- Foot of a small rack on a machine's handlebar panel. The rack has a bar and a strap for light gear.
- Datum: the middle of the rack's footprint.
- Two uprights are welded on, centred 78 mm to the left and right. Each is 6 mm thick and 36 mm long from front to back.
- The panel below is 2.5 mm steel sheet with four 6.6 mm holes, at 18 mm front and back by 52 mm left and right.
- The panel is flat for 39 mm in front of the datum and 45 mm behind it.
- Worst load: someone grabs the bar and pulls with 250 N, front to back, 151 mm above the panel.
- The rack comes off for repair. 120 a year, used outdoors.

A pull of 250 N at 151 mm is 38 N m, or 19 N m at each upright. The uprights stand 26 mm outside the bolts, so the plate is twisted between them. At 62 mm wide and 4 mm thick the shear stress is 3 × 19,000 / (62 × 4²) = 57 MPa, which S235 carries.

So the base is one flat plate, 184 × 62 × 4 mm, cut by laser with its holes.

- Its width from front to back stays inside the panel's flat and leaves 13 mm beyond each end of an upright for the weld.
- At the sides it runs 11 mm past the uprights' outer faces, for the same reason.
- Four 6.6 mm holes match the panel and take M6 bolts, so the welded rack lifts off in one piece.
- The corners are rounded to 4 mm, as hands pass here.

CAD program (OpenSCAD, mm):

```openscad
// Holder base.

$fn = 96;

eps = 0.01;
clear_6 = 6.6;
holder_y = 78;
holder_bolts = [for (x = [-18, 18], y = [-52, 52]) [x, y]];

width = 62;
length = 2 * (holder_y + 14);
thickness = 4;
corner_r = 4;

// A plate centred on the origin whose vertical edges are rounded.
module plate(x, y, z, r) {
    linear_extrude(z)
        offset(r)
            square([x - 2 * r, y - 2 * r], center = true);
}

module holes(spots, d, z0, z1) {
    for (s = spots)
        translate([s[0], s[1], z0 - eps])
            cylinder(d = d, h = z1 - z0 + 2 * eps);
}

difference() {
    plate(width, length, thickness, corner_r);
    holes(holder_bolts, clear_6, 0, thickness);
}
```
